Each steered wheel of a robot base gets its cable through the middle of a hollow steering reducer. The cable needs a guide that turns with the wheel and also drives the steering encoder.

Heights are from the top of the steering flange's seat, upwards:

- Flange: bore 16 mm, open for 8 mm below the seat, where the cable enters from a sideways groove.
- Reducer and motor hub: bore 21 mm, spinning 50 times faster than the wheel.
- Ball bearing 15 × 24 × 5 mm, from 83 to 88 mm.
- Encoder ring, bore 15 mm, from 88 to 108 mm, clamped by set screws.
- Cable: 8 mm, with a plug 11 mm across that must pass. It twists by ±95°.
- Rubber grommet, bore 9 mm, for a 12 mm hole: slit, and pushed into the guide's top once the plug is through.

The guide carries no load but its own and the encoder's. It must run true and never touch the reducer. 400 are needed a year.

The plug sets the bore: 12 mm leaves 0.5 mm all round. The bearing and encoder set the top at 14.98 mm outside, which leaves a wall of 1.5 mm. Between them and the flange the tube is 18 mm, 1.5 mm clear of the spinning 21 mm bore.

At the bottom a 16.05 mm spigot, 8 long, is pressed into the flange, and the 18 mm shoulder sets its height. The upper shoulder lies at 81, so it stays 2 mm clear of the bearing. The tube ends at 109, just above the encoder. There the grommet fits the 12 mm bore and keeps the twisting cable off its edge.

The cable turns out of a groove into the tube, so the bore opens to 14.6 mm over the lowest 3 mm and has no sharp edge there.

It is turned from stainless steel 303 tube, one end at a time. Stainless steel needs no coating, so the bearing seat keeps its turned size.

CAD program (CadQuery, mm):

```python
"""Cable tube. Z counts from the floor under the wheel: the flange's seat, from which the brief counts, is at Z = 200."""

import cadquery as cq

GROMMETS = {"Tube grommet": (9, 12, 6)}  # bore, hole, wall
TUBE_BORE = GROMMETS["Tube grommet"][1]
GEAR_OUT_Z = 19
OUTPUT_Z = 202
SEAT_Z = OUTPUT_Z + GEAR_OUT_Z
BARREL_H = 61
LID_T = 6
LID_TOP_Z = SEAT_Z + BARREL_H + LID_T
ENCODER_BORE = 15
ENCODER_H = 20
TUBE_D = 18
TUBE_SPIGOT_D = 16
TUBE_MOUTH = (14.6, 3)
TUBE_TOP_Z = LID_TOP_Z + ENCODER_H + 1
FLANGE_T = 25
FLANGE_RECESS = 2
FLANGE_WAY_DEPTH = 15
LEG_TOP_Z = OUTPUT_Z - FLANGE_T


def section(points):
    """The half section of a round piece, from (diameter, z) points."""
    return cq.Workplane("XZ").polyline([(d / 2, z) for d, z in points]).close()


def make_cable_tube():
    low, seat, step, top = LEG_TOP_Z + FLANGE_WAY_DEPTH, OUTPUT_Z - FLANGE_RECESS, LID_TOP_Z - LID_T - 1, TUBE_TOP_Z
    spigot, neck, (mouth, deep) = TUBE_SPIGOT_D + 0.05, ENCODER_BORE - 0.02, TUBE_MOUTH
    return section([(mouth, low), (spigot - 0.6, low), (spigot, low + 0.5), (spigot, seat), (TUBE_D, seat), (TUBE_D, step), (neck, step),
                    (neck, top - 0.5), (neck - 1, top), (TUBE_BORE, top), (TUBE_BORE, low + deep)]).revolve(360, (0, 0, 0), (0, 1, 0))


result = make_cable_tube()
```
